Hold a machine cutting torch upright on the arm of its lifter, so that the owner can take it out or shift it in height with one hex key. The torch wears a slit sleeve, 31.9 mm in diameter and 28 mm long, with a 38 mm flange on top. From the torch's axis, the arm offers a flat upright face that lies in the plane of that axis and starts 28 mm away; it is 28 mm high and has M5 threads at 34.5 and 46.5 mm, at mid height. Beyond 61 mm the arm curves out into its own round end. Torch and hoses weigh 18 N, and the flame is about 85 mm below. 300 a year.

One screw should free the torch, so the clamp is a slit ring: 32 mm bore, 44 mm outside and 28 mm high, as long as the sleeve. An M5 screw 28.5 mm from the axis closes a 1.5 mm slit. It threads into one half of the ear and passes freely through the other.

A tongue 11 mm thick runs from the ring and laps the arm's face, ending 53 mm out, 8 mm short of where the arm curves out. Its inner face lies in the plane of the torch's axis, so the lap adds no offset. Two M5 screws 12 mm apart hold it. The weight's moment about their middle is 18 × 0.0405 = 0.73 N m, about 60 N at each screw.

I mill it from 6061-T6 block, as a casting needs a pattern. Inside corners have a 5.5 mm radius for a 10 mm cutter.

The model, in CadQuery:

```python
"""Torch clamp."""

import math

import cadquery as cq

CLEAR = {3: 3.4, 4: 4.5, 5: 5.5, 6: 6.6, 16: 16.5}
LEAD_IN = 0.5
HOLDER_H = 28
ARM_W = 22
EAR_W = 18
SLIT = 1.5
TORCH_OFFSET = 82
CLAMP_D = 44
CLAMP_BORE = 32
LAP_SCREWS = (-35.5, -47.5)
CLAMP_PINCH = -28.5


def clamp_body(d, ear, arm):
    """A ring with an arm, and an ear that ends at that y; inside corners take a 10 mm cutter."""
    ear_block = (
        cq.Workplane("XY")
        .center(0, ear / 2)
        .rect(EAR_W, abs(ear))
        .extrude(HOLDER_H / 2, both=True)
        .edges("|Z")
        .fillet(2)
    )
    arm_block = cq.Workplane("XY").polyline(arm).close().extrude(HOLDER_H / 2, both=True)

    def inside_corner(edge):
        c = edge.Center()
        return abs(math.hypot(c.x, c.y) - d / 2) < 0.01 and abs(c.y) > 1

    return (
        cq.Workplane("XY")
        .circle(d / 2)
        .extrude(HOLDER_H / 2, both=True)
        .union(ear_block)
        .union(arm_block)
        .edges("|Z")
        .filter(inside_corner)
        .fillet(5.5)
    )


def pinch(body, bore, y, ear):
    """Bore, slit and the hole of an M5 pinch screw across the slit."""
    slit = cq.Workplane("XY").box(SLIT, abs(ear), 2 * HOLDER_H).translate((0, ear / 2, 0))
    return (
        body.faces(">Z")
        .workplane(origin=(0, 0, 0))
        .cskHole(bore, bore + 2 * LEAD_IN, 90)
        .cut(slit)
        .copyWorkplane(cq.Workplane("YZ", origin=(EAR_W / 2, 0, 0)))
        .pushPoints([(y, 0)])
        .cboreHole(5, CLEAR[5], EAR_W / 2, depth=EAR_W)
    )


w, end, ear = ARM_W / 2, TORCH_OFFSET + LAP_SCREWS[0] + 6.5, CLAMP_PINCH - 7.5
clamp = clamp_body(CLAMP_D, ear, [(0, 0), (w, 0), (w, end), (0, end)])
clamp = pinch(clamp, CLAMP_BORE, CLAMP_PINCH, ear)
clamp = (
    clamp.copyWorkplane(cq.Workplane("YZ", origin=(w, 0, 0)))
    .pushPoints([(TORCH_OFFSET + y, 0) for y in LAP_SCREWS])
    .hole(CLEAR[5], w)
)

result = clamp
```
